In each of a contactor's three vacuum interrupters, this stem brings 330 A through the end of a sealed copper cap to the fixed contact, at about 3 A/mm² in plain sections. Taking the cap's outer face as datum, the cap is 1 mm thick with a 14.1 mm hole and is flat to 22 mm diameter; the contact disc seats 4 mm below the datum and has a 12.2 mm recess, 0.6 mm deep; and a 14 mm round copper post bears from behind, 5 mm off the axis, with its M6 bolt crossing the axis 9.5 mm above the datum and a 14 mm conical washer on the opposite side. The joint with the cap must hold a vacuum for the contactor's life, the closed contacts press with about 110 N, and 15,000 stems are needed a year.

**Material.** Oxygen-free copper gives off little gas in a vacuum and brazes cleanly. The stem is cold-formed, which suits 15,000 a year; the braze lands are then turned and the bolt hole drilled.

**Current.** The 12 mm round end has 113 mm², so it carries 330 / 113 = 2.9 A/mm².

**Bolted end.** The tang is 15 x 10 mm. Its flat sides give the 14 mm post and washer a full seat. Beside the 6.4 mm hole, 86 mm² remain: 3.8 A/mm² at most, over a short length where current is already passing into the post.

**Sealed joint.** A collar of 22 x 2 mm covers the cap's whole flat and sets the stem's depth. It leaves a braze ring 4 mm wide. Under it, a 14 mm spigot as long as the cap is thick centres the stem in the hole with 0.05 mm all round. The post's lower edge is 2.5 mm above the datum, so it clears the collar by 0.5 mm.

CAD program (OpenSCAD, mm):

```openscad
// Fixed stem. The datum, the cap's outer face, is at z = CAP_Z (42.5), not at 0; the contact end points down.

$fn = 96;

BOLT_FAR = 52;
M6_HOLE = 6.4;
STEM_D = 12;
DISC_T = 2.5;
CONTACT_Z = 36;
TANG_W = 15;
TANG_T = 10;
TANG_Z = 59;
COLLAR_D = 22;
COLLAR_T = 2;
SPIGOT_D = 14;
CAP_T = 1;
CAP_Z = 42.5;
eps = 0.01;

// A cylinder between two heights.
module peg(d, z0, z1) {
    translate([0, 0, z0])
        cylinder(d = d, h = z1 - z0);
}

module tang() {
    z0 = CAP_Z + COLLAR_T - eps;
    difference() {
        translate([-TANG_W / 2, -TANG_T / 2, z0])
            cube([TANG_W, TANG_T, TANG_Z - z0]);
        translate([0, 0, BOLT_FAR])
            rotate([90, 0, 0])
                cylinder(d = M6_HOLE, h = TANG_T + 2 * eps, center = true);
    }
}

union() {
    peg(STEM_D, CONTACT_Z + DISC_T, CAP_Z + eps);
    peg(SPIGOT_D, CAP_Z - CAP_T, CAP_Z + eps);
    peg(COLLAR_D, CAP_Z, CAP_Z + COLLAR_T);
    tang();
}
```
